Rear half of a toy robot's right upper arm. Datum in mm: shoulder axis x 0, y 0; x outward, y up, z rearward from the joint with the front half.
- Servo inside: x ±6, y −17 to 6, back at z 12. A 7.8 pivot on the axis runs rearward from z 12.4.
- The shoulder fork's cheek lies at z 15.6 to 19.6. It is round the axis with radius 6.9, and runs inward as a strip up to 17.6 wide, to a web at x −13.9 to −18.2 that joins it to the front cheek. The arm swings from 8° in to 150° out.
- Front half: spigots 3.6 across, 0.9 high, at x ±8.9, y 0. They take thread-forming screws 1.7 × 6 from behind, with heads 3.2 across.
- Elbow axis at y −35. The forearm sweeps a radius of 12 there, up to z 15. Its free pivot has a head 11 across with flats 8 apart, z 15.2 to 18, which must turn with this part.
- Flat leads, 3.4 × 1.1, plug into both flanks of the servo at y −13 and leave rearward. Plugs: 5.6 × 1.8. They must feel no pull.
- The back is in plain view; 20,000 a year.

One piece does two jobs here: a servo housing above, and one cheek of the elbow's fork below. In injection moulded ABS both come out of one straight-pull mould.

The housing is 25 mm wide with 1.6 mm walls, but for its end toward the elbow, which thins from 1.5 mm at the back to 0.9 mm at the joint. It ends at y −22, 1 mm clear of the forearm's sweep. An 8 mm bore carries the shoulder pivot.

The cheek lies at z 15.6 to 19.6, in the same layer as the shoulder fork's cheek, so the two must never meet. Its sloping upper edge passes about 9 mm from the shoulder axis, outside the 6.9 mm radius. At the elbow, a keyed pocket 2.4 mm deep takes the pivot's head as a press fit, so no screw shows there. The cheek is cored from inside, and what stands behind its 1.6 mm back is kept thin, or sink marks would show. One rib as wide as a lead, 3.4 mm, a plain end wall of 3 mm and solid sides to the pocket, about 3.4 mm, would be about twice as thick as the back, where about 1 mm is right. So each lead has two ribs of 0.9 mm, the pocket has a wall of 0.9 mm with a slot on either side, and the rib at the servo's tail is 1 mm. The end wall is thinned from inside to 1.5 mm at the back and no further, for over its 18 mm depth the draft leaves only 0.9 mm of that at the joint. This wall, and the 1.5 to 2 mm that stay solid below the pocket, will still sink a little, so the back gets a fine spark-eroded texture, which hides it.

The two ribs pinch each 1.1 mm lead along its edges, against the servo's flank. At the back they start 0.8 mm out from the line of that flank, and their draft opens the gap to 0.9 mm at the servo. That leaves a squeeze of 0.2 mm, of which the servo's play can take a quarter. From 0.9 mm at the back the squeeze would be 0.1 mm, the play could take half of it, and a pull might reach the plugs. Windows of 6.2 × 2.4 mm beside them let the plugs through. The inward one breaks through the cheek's upper edge and is an open notch there; its lead runs down to the elbow, away from the opening.

The model, in FreeCAD:

```python
"""Upper arm rear right."""

import math
import FreeCAD as App
import Part
from FreeCAD import Vector

UPPER_ARM = 35
WALL, RIB = 1.6, 1.25
SLIM, TAIL_RIB = 0.9, 0.8  # what stands behind the back in plain view, so that it hardly sinks there
DRAFT = 0.6
PLAY = 0.1  # between pieces that are fixed to each other
LEAD_IN = 0.3
SERVO_W, SERVO_H = 12, 24
SERVO_TAIL = 17
SOCKET_Y = -13
PLUG_W = 5.6
PLUG_T = 1.8
LEAD_W = 3.4
WAY_W, WAY_T = PLUG_W + 0.6, PLUG_T + 0.6  # a window that such a plug goes through
SEAT = SERVO_H / 2 + PLAY  # the faces that hold the servo along its axis
FLANK = SERVO_W / 2 + PLAY / 2
PINCH = 0.8  # the gap that a lead is clamped in, at the root of its ribs; the draft adds 0.1 at the servo
GRIP = SERVO_W / 2 + PINCH
GRIP_ACROSS = [(SOCKET_Y + way * LEAD_W / 2, SOCKET_Y + way * (LEAD_W / 2 - SLIM)) for way in (-1, 1)]  # two ribs, along the lead's edges
HOUSING = 15  # from the joint with the front half to the housing's back
CHEEK_IN, CHEEK_OUT = 15.6, 19.6
BORE = 8
HEAD = 11
HEAD_FLATS = 8
HEAD_TOP = 18
POCKET = HEAD_TOP - CHEEK_IN
ROUND_TIGHT, FLAT_TIGHT = 0.06, 0.1  # a head is pressed in on its round and flats
CLEARANCE, COUNTERBORE = 1.9, 3.6
BOSS, WELL, SPIGOT, WELL_FLOOR = 3.6, 5.6, 0.9, 2.2
BESIDE = FLANK + WELL / 2 + PLAY / 2  # a screw next to a servo, from its axis
ARM_R, ARM_END = 12.5, -21
ARM_HOUSING = [(ARM_R, ARM_R, 12.4), (-ARM_R, ARM_R, 12.4), (-ARM_R, ARM_END, 4), (ARM_R, ARM_END, 4)]
ELBOW_CHEEK = [(11.2, -7, 4), (-11, -11.4, 3.5), (-6.4, -UPPER_ARM - 7, 4), (6.4, -UPPER_ARM - 7, 4)]
ARM_SCREWS = [(-BESIDE, 0), (BESIDE, 0)]
CHEEK_RIB = (2.3, 3.3)


def outline(corners, z=0, inset=0):
    """A wire at height z from corners (x, y, radius), less an inset."""
    arcs = []
    for i, (x, y, radius) in enumerate(corners):
        x0, y0, _ = corners[i - 1]
        x1, y1, _ = corners[(i + 1) % len(corners)]
        corner = Vector(x, y, z)
        before = Vector(x0 - x, y0 - y, 0).normalize()
        after = Vector(x1 - x, y1 - y, 0).normalize()
        half_angle = before.getAngle(after) / 2
        inward = (before + after).normalize()
        centre = corner + inward * (radius / math.sin(half_angle))
        reach = radius / math.tan(half_angle)
        scale = (radius - inset) / radius  # an inset keeps the centres of the corners
        start = centre + (corner + before * reach - centre) * scale
        end = centre + (corner + after * reach - centre) * scale
        arcs.append((start, centre - inward * (radius - inset), end))
    edges = []
    for i, (start, middle, end) in enumerate(arcs):
        edges.append(Part.LineSegment(arcs[i - 1][2], start).toShape())
        edges.append(Part.Arc(start, middle, end).toShape())
    return Part.Wire(edges)


def drafted(corners, z, height, inset=0):
    """A solid on such an outline, drawn in by the draft away from z."""
    drawn_in = abs(height) * math.tan(math.radians(DRAFT))
    return Part.makeLoft([outline(corners, z, inset), outline(corners, z + height, inset + drawn_in)], True, True)


def bar(box, z, inset=0):
    """A wire at height z around a rectangle (x0, x1, y0, y1), less an inset."""
    x0, x1 = sorted(box[:2])
    y0, y1 = sorted(box[2:])
    x0, x1, y0, y1 = x0 + inset, x1 - inset, y0 + inset, y1 - inset
    return Part.makePolygon([Vector(x0, y0, z), Vector(x1, y0, z), Vector(x1, y1, z), Vector(x0, y1, z), Vector(x0, y0, z)])


def block(boxes, root, tip):
    """Ribs, pads or windows: rectangles at height root, drawn in by the draft toward tip."""
    drawn_in = abs(tip - root) * math.tan(math.radians(DRAFT))
    return [Part.makeLoft([bar(box, root), bar(box, tip, drawn_in)], True, True) for box in boxes]


def both_sides(*boxes):
    return [(side * x0, side * x1, y0, y1) for x0, x1, y0, y1 in boxes for side in (-1, 1)]


def post(spots, d, start, end, draft=DRAFT):
    """Round posts or holes, d across at height start, which open by the draft toward end."""
    length = abs(end - start)
    way = Vector(0, 0, math.copysign(1, end - start))
    if draft:
        wide = d / 2 + length * math.tan(math.radians(draft))
        return [Part.makeCone(d / 2, wide, length, Vector(x, y, start), way) for x, y in spots]
    return [Part.makeCylinder(d / 2, length, Vector(x, y, start), way) for x, y in spots]


def hole(spots, d, mouth, end):
    """Plain holes with a lead-in at their mouth."""
    return post(spots, d, mouth, end, 0) + post(spots, d, mouth + math.copysign(LEAD_IN, end - mouth), mouth, 30)


def wells(spots, z, top, d=BOSS, clearance=CLEARANCE, counterbore=COUNTERBORE):
    """Where bosses are screwed: a seat for the spigot above z, a floor and a counterbore."""
    return (
        post(spots, d + PLAY, z - 1, z + SPIGOT, 0)
        + post(spots, d + PLAY, z + LEAD_IN, z, 30)
        + post(spots, clearance, z, z + WELL_FLOOR, 0)
        + post(spots, counterbore, z + WELL_FLOOR, top)
    )


def head(place, round_play=0, flat_play=0):
    """The head of a horn or idler: round, with two flats that carry the torque."""
    r = (HEAD + round_play) / 2
    x = (HEAD_FLATS + flat_play) / 2
    y = math.sqrt(r**2 - x**2)
    a, b, c, d = [place + Vector(*p, 0) for p in ((x, -y), (x, y), (-x, y), (-x, -y))]
    return Part.Wire([
        Part.LineSegment(a, b).toShape(),
        Part.Arc(b, place + Vector(0, r, 0), c).toShape(),
        Part.LineSegment(c, d).toShape(),
        Part.Arc(d, place + Vector(0, -r, 0), a).toShape(),
    ])


def head_seat(place, wider=0):
    return head(place, wider - ROUND_TIGHT, wider - FLAT_TIGHT)


def pocket(place, depth=POCKET):
    """The keyed pocket for such a head, sunk upward from the place, with a lead-in."""
    return [
        Part.Face(head_seat(place)).extrude(Vector(0, 0, depth)),
        Part.makeLoft([head_seat(place, LEAD_IN), head_seat(place + Vector(0, 0, LEAD_IN))], True, True),
    ]


def lead_windows(x, ys, low, high):
    """Windows that a plug goes through, on both sides of the middle."""
    return block(both_sides(*[(x - WAY_T / 2, x + WAY_T / 2, y - WAY_W / 2, y + WAY_W / 2) for y in ys]), low, high)


def round_top(part, radius):
    top = max(part.Faces, key=lambda face: face.CenterOfMass.z)
    return part.makeFillet(radius, top.OuterWire.Edges)


def cradle(reach, across):
    """The ribs and a bearing pad to take out of a room, for a servo whose axis is z."""
    ribs = both_sides(*[(FLANK, HOUSING, y - RIB / 2, y + RIB / 2) for y in across])
    ribs += [(-RIB / 2, RIB / 2, FLANK, HOUSING), (-TAIL_RIB / 2, TAIL_RIB / 2, -SERVO_TAIL, ARM_END + 1.5)]
    return block(ribs, HOUSING - WALL, reach) + post([(0, 0)], SERVO_W + 1, SEAT, HOUSING, 0)


def cut_all(part, tools):
    for tool in tools:
        part = part.cut(tool)
    return part


def upper_arm_skin():
    cheek = round_top(drafted(ELBOW_CHEEK, CHEEK_IN, CHEEK_OUT - CHEEK_IN), 0.6)
    # under the cheek the walls lean the other way
    stem = drafted(ELBOW_CHEEK, CHEEK_IN, -CHEEK_IN)
    stem = stem.common(block([(-20, 20, ARM_END - 1, 0)], CHEEK_IN, 0)[0])
    skin = round_top(drafted(ARM_HOUSING, 0, HOUSING), 2.5)
    return skin.fuse(stem).fuse(cheek).removeSplitter()


def upper_arm_half():
    grips = both_sides(*[(GRIP, HOUSING, *across) for across in GRIP_ACROSS])

    # room for the slots on both sides of the elbow's pocket
    beside = drafted(ELBOW_CHEEK, HOUSING - 3, CHEEK_OUT - WALL - HOUSING + 3, SLIM)
    beside = beside.common(block([(-20, 20, -UPPER_ARM - HEAD / 2, -UPPER_ARM + 7)], HOUSING - 3, CHEEK_OUT)[0])

    # the cheek is cored out over the housing and toward the elbow
    hollow = drafted(ELBOW_CHEEK, HOUSING - 3, CHEEK_OUT - WALL - HOUSING + 3, WALL)
    hollow = cut_all(hollow, block([(-20, 20, ARM_END + 1.8, ARM_END - 1.2), (-20, 20, -UPPER_ARM + HEAD / 2 + RIB, -60)], CHEEK_OUT, 0))
    hollow = hollow.fuse(beside).removeSplitter()
    # The pocket's own wall, which thickens by the draft toward the back
    walls = [head(Vector(0, -UPPER_ARM, z), 2 * wall, 2 * wall) for z, wall in ((0, SLIM - 0.2), (CHEEK_OUT, SLIM))]
    hollow = hollow.cut(Part.makeLoft(walls, True, True))
    # thins the end wall, to 1.5 at the back and 0.9 at the joint
    hollow = hollow.fuse(block([(-7.8, 7.5, ARM_END + 0.1, ARM_END + 2.3)], 0, CHEEK_OUT - WALL)[0]).removeSplitter()
    ribs = [(-TAIL_RIB / 2 - PLAY, TAIL_RIB / 2 + PLAY, PLAY - SERVO_TAIL, ARM_END - 0.5)]
    ribs += both_sides((*CHEEK_RIB, ARM_END, -UPPER_ARM))
    hollow = cut_all(hollow, block(ribs + grips, CHEEK_OUT, 0))

    room = round_top(drafted(ARM_HOUSING, 0, HOUSING - WALL, WALL), 1)
    room = cut_all(room, cradle(9.7, [-6]))
    room = cut_all(room, post(ARM_SCREWS, WELL, 0, HOUSING))
    room = cut_all(room, block(both_sides((BESIDE, HOUSING, -1.6, 1.6)), HOUSING, 0))
    room = cut_all(room, block(grips, CHEEK_OUT, 9.7))

    half = upper_arm_skin().cut(room).cut(hollow)
    half = cut_all(half, hole([(0, 0)], BORE, HOUSING, SEAT))
    half = cut_all(half, pocket(Vector(0, -UPPER_ARM, CHEEK_IN)))
    half = cut_all(half, wells(ARM_SCREWS, 0, CHEEK_IN))
    half = cut_all(half, lead_windows(GRIP - WAY_T / 2, [SOCKET_Y], SEAT, CHEEK_OUT))  # from the trunk, and on to the forearm
    return half.removeSplitter()


result = upper_arm_half()
Part.show(result)
```
